- Clamps the outer rings of a bearing pair and centres the housing that stands over it.
- Datum: shaft axis, plate's face z = 0.
- Bearings: in a 22 mm bore, outer ring's face nominally at z -3, ring open to 18.2 mm. Narrow pairs must be clamped too.
- A 16 mm lock nut turns in the middle, from z 0.5 up.
- Plate: four M3 threads, 9 mm deep, 90° apart on a 29 mm circle.
- Housing: 36 mm recess, 7 mm deep, with a 0.5 mm lead-in at the plate.
- A 25 mm coupling turns from z 7.5 up.
- Axial load away from the plate: about 60 N.
- Clean-room air. 300 a year.

Two fits on one small ring call for turning. The 21.99 mm spigot and the 35.99 mm rim are cut in one chucking from 6061-T6; the screw holes are then drilled in a jig.

The spigot is 3.5 mm long where the bearings lie 3 mm down. The rim therefore stays 0.5 mm off the plate, and the screws always clamp the rings. The same gap lets the rim spread a little when they draw, so only its lower 2 mm centres the housing. Above that it tapers by 0.4 mm and leads the housing on.

Height is tight. The 4.5 mm rim ends at z 5, and M3 button heads of 1.65 mm reach 6.65, below both recess roof and coupling. A 3 mm socket head would reach 8 and hit both. The 19 mm hole clears the lock nut by 1.5 mm a side.

CAD program (FreeCAD, mm):

```python
"""Bearing cover. The rim's underside lies on z = 0, which is 0.5 mm above the plate's face."""

import math
import FreeCAD as App
import Part
from FreeCAD import Vector

M3_CLEAR = 3.4
MOUTH = 0.4  # chamfer of the spigot's end, and the rim's taper a side
CENTRING_PLAY = 0.01  # comes off the diameters of spigot and rim, so that they enter bore and recess
TOP_T = 19
BEARING_D = 22
BEARING_W = 7
SHOULDER_D, SHOULDER_T = 19, 2
COVER_D = 36
COVER_T = 4.5
COVER_PCD = 29
COVER_LAND = 2  # of the rim centres the housing; above it the rim tapers, as it spreads there when the screws draw
COVER_GAP = 0.5  # under the rim, so that the spigot clamps the narrowest pair of rings too
COVER_SPIGOT_L = TOP_T - SHOULDER_T - 2 * BEARING_W + COVER_GAP


def on_circle(pcd, angles):
    return [(pcd / 2 * math.cos(math.radians(a)), pcd / 2 * math.sin(math.radians(a))) for a in angles]


COVER_SCREWS = on_circle(COVER_PCD, range(0, 360, 90))


def bore(d, depth, x, y, z):
    """A flat-bottomed hole going down from (x, y, z)."""
    return Part.makeCylinder(d / 2, depth, Vector(x, y, z - depth))


def rims(shape, z):
    """The circular edges at that height."""
    return [e for e in shape.Edges if isinstance(e.Curve, Part.Circle) and abs(e.CenterOfMass.z - z) < 1e-4]


rim, spigot = COVER_D - CENTRING_PLAY, BEARING_D - CENTRING_PLAY
land = Part.makeCylinder(rim / 2, COVER_LAND)
# leads the housing in
taper = Part.makeCone(rim / 2, rim / 2 - MOUTH, COVER_T - COVER_LAND, Vector(0, 0, COVER_LAND))
plug = Part.makeCylinder(spigot / 2, COVER_SPIGOT_L, Vector(0, 0, -COVER_SPIGOT_L))
plug = plug.makeChamfer(MOUTH, rims(plug, -COVER_SPIGOT_L))
cover = land.multiFuse([taper, plug]).removeSplitter()

holes = [bore(SHOULDER_D, COVER_T + COVER_SPIGOT_L, 0, 0, COVER_T)]
holes += [bore(M3_CLEAR, COVER_T, x, y, COVER_T) for x, y in COVER_SCREWS]
cover = cover.cut(holes).removeSplitter()

result = cover
Part.show(result)
```
